This carries the electronics in a 171.45 mm bore. Stations run from the vehicle's nose; the end plate is at 1,234.

Above, on M3 standoffs with 5 mm studs: boards 70 x 130 at 564, 642, 996, 1,074 and 1,152; 100 x 130 at 903; 165 x 115 at 438; 70 x 62 at 720 and 798, 34 either side. Holes are 5 in from the corners, plus one midway along each 130 edge.

Below: three 1.1 kg batteries, 156 x 104 x 40, at 413, 580 and 1,025, and a disk at 742 with M3 threads 76.6 x 61.7 apart.

Ribs at 330, 497, 663, 942 and 1,108 and a hoop at 343 take M4 screws 75 off centre. The same screws hold two aluminium angles, 15 x 30 x 2, on top of the sheet, 67 to 82 off centre. These are fixed to the end plate and carry the sheet when it is drawn out. A camera at 339 takes M3, 19.5 off centre. Battery leads rise at 843.

The vehicle floats by only 0.35 kg, so save weight.

Bare boards sit above and batteries below, so the sheet should insulate. I use 6 mm phenolic laminate, about half the weight of aluminium that thick. It is routed, then drilled.

It is 872 long and 166 wide, which leaves about 2.5 each side in the bore. It ends at 1,190, 44 short of the end plate, for the wiring. The standoffs screw straight into tapped holes. Their 5 mm studs end 1 inside the sheet, so none can touch a battery.

Seven windows, 80 wide, lie between the ribs and the rows of screws. They take out 386 x 80 x 6 mm, about 0.25 kg.

Each battery is tied down through four 8 x 3 slots just outside its edges. A 16 x 120 slot at 843 lets the leads up. The disk's screws sit in 1 mm deep counterbores, which sets how far they enter its threads.

The part in build123d (millimetres):

```python
"""Tray."""

from build123d import *

M4_HOLE = 4.5
TRAY_X, TRAY_END, TRAY_WIDE, TRAY_T, TRAY_CORNER = 318, 1190, 166, 6, 4
TRAY_SLOT, TRAY_SLOT_X = (16, 120), 843  # the leads of batteries and disk come up through it
TRAY_WINDOWS, TRAY_WINDOW_WIDE = ((375, 485), (542, 586), (620, 656), (871, 935), (974, 1018), (1052, 1096), (1130, 1174)), 80  # they lighten it, for the reserve of buoyancy
BATTERY = (156, 104, 40)
RIB_SCREW_Y = 75
RIB_PITCH = BATTERY[0] + 10.6
HOOP_X = 343
TRIM_X = 1025  # the third battery lies here, so that the vehicle floats level
RIB_X = [330 + k * RIB_PITCH for k in range(3)] + [TRIM_X - RIB_PITCH / 2, TRIM_X + RIB_PITCH / 2]
BATTERY_X = [RIB_X[k] + RIB_PITCH / 2 for k in (0, 1, 3)]
BATTERY_TIE, TIE_SLOT = 40, (8, 3)
DISK_X = 742
DISK_HOLES = (76.6, 61.7)
DISK_SEAT = (6, 1)
BOARD_INSET = 5
BOARD_SPAN = 120
BOARDS = {"Bridge board": (70, 130), "Relay board": (100, 130), "Regulator board": (70, 62), "Controller board": (70, 62), "Sonar board": (70, 130), "Computer": (165, 115)}
SEATS = {"heave bridge": ("Bridge board", 1152, 0), "sway bridge": ("Bridge board", 1074, 0), "surge bridge": ("Bridge board", 996, 0), "relays": ("Relay board", 903, 0),
         "regulator": ("Regulator board", 798, 34), "motor logic": ("Controller board", 798, -34), "sensor logic": ("Controller board", 720, 34), "sonar logic": ("Controller board", 720, -34),
         "aft sonar": ("Sonar board", 642, 0), "fore sonar": ("Sonar board", 564, 0), "computer": ("Computer", 438, 0)}
CAMERA_X = 339
CAMERA_SCREW_Y = 19.5
M3_HOLE = 3.4


def board_holes(board):
    long, wide = BOARDS[board]
    return [(i * (long / 2 - BOARD_INSET), j * (wide / 2 - BOARD_INSET)) for i in (-1, 1) for j in ((-1, 0, 1) if wide > BOARD_SPAN else (-1, 1))]


STANDOFF_SPOTS = [(x + u, y + v) for board, x, y in SEATS.values() for u, v in board_holes(board)]
RIB_SPOTS = [(x, s * RIB_SCREW_Y) for x in RIB_X for s in (-1, 1)]
HOOP_SPOTS = [(HOOP_X, s * RIB_SCREW_Y) for s in (-1, 1)]
CAMERA_SPOTS = [(CAMERA_X, s * CAMERA_SCREW_Y) for s in (-1, 1)]
DISK_SPOTS = [(DISK_X + i * DISK_HOLES[0] / 2, j * DISK_HOLES[1] / 2) for i in (-1, 1) for j in (-1, 1)]
TIE_SPOTS = [(x + i * BATTERY_TIE, j * (BATTERY[1] + TIE_SLOT[1]) / 2) for x in BATTERY_X for i in (-1, 1) for j in (-1, 1)]


def tray_slot():
    with BuildSketch() as slot:
        with Locations((TRAY_SLOT_X, 0)):
            RectangleRounded(*TRAY_SLOT, TRAY_CORNER)
    return slot.sketch


def tray_windows():
    with BuildSketch() as windows:
        for start, end in TRAY_WINDOWS:
            with Locations(((start + end) / 2, 0)):
                RectangleRounded(end - start, TRAY_WINDOW_WIDE, 2 * TRAY_CORNER)
    return windows.sketch


def tray_outline():
    with BuildSketch() as outline:
        with Locations(((TRAY_X + TRAY_END) / 2, 0)):
            RectangleRounded(TRAY_END - TRAY_X, TRAY_WIDE, TRAY_CORNER)
    return outline.sketch


with BuildPart() as tray:
    extrude(tray_outline(), amount=-TRAY_T)
    extrude(tray_slot(), amount=-TRAY_T, mode=Mode.SUBTRACT)
    extrude(tray_windows(), amount=-TRAY_T, mode=Mode.SUBTRACT)
    with BuildSketch():
        with Locations(*TIE_SPOTS):
            SlotOverall(*TIE_SLOT)
    extrude(amount=-TRAY_T, mode=Mode.SUBTRACT)
    for spots, d in ((STANDOFF_SPOTS + CAMERA_SPOTS, 3), (RIB_SPOTS + HOOP_SPOTS, M4_HOLE), (DISK_SPOTS, M3_HOLE)):
        with Locations(*spots):
            Hole(d / 2)
    with Locations(*DISK_SPOTS):
        Hole(DISK_SEAT[0] / 2, DISK_SEAT[1])

result = tray.part
```
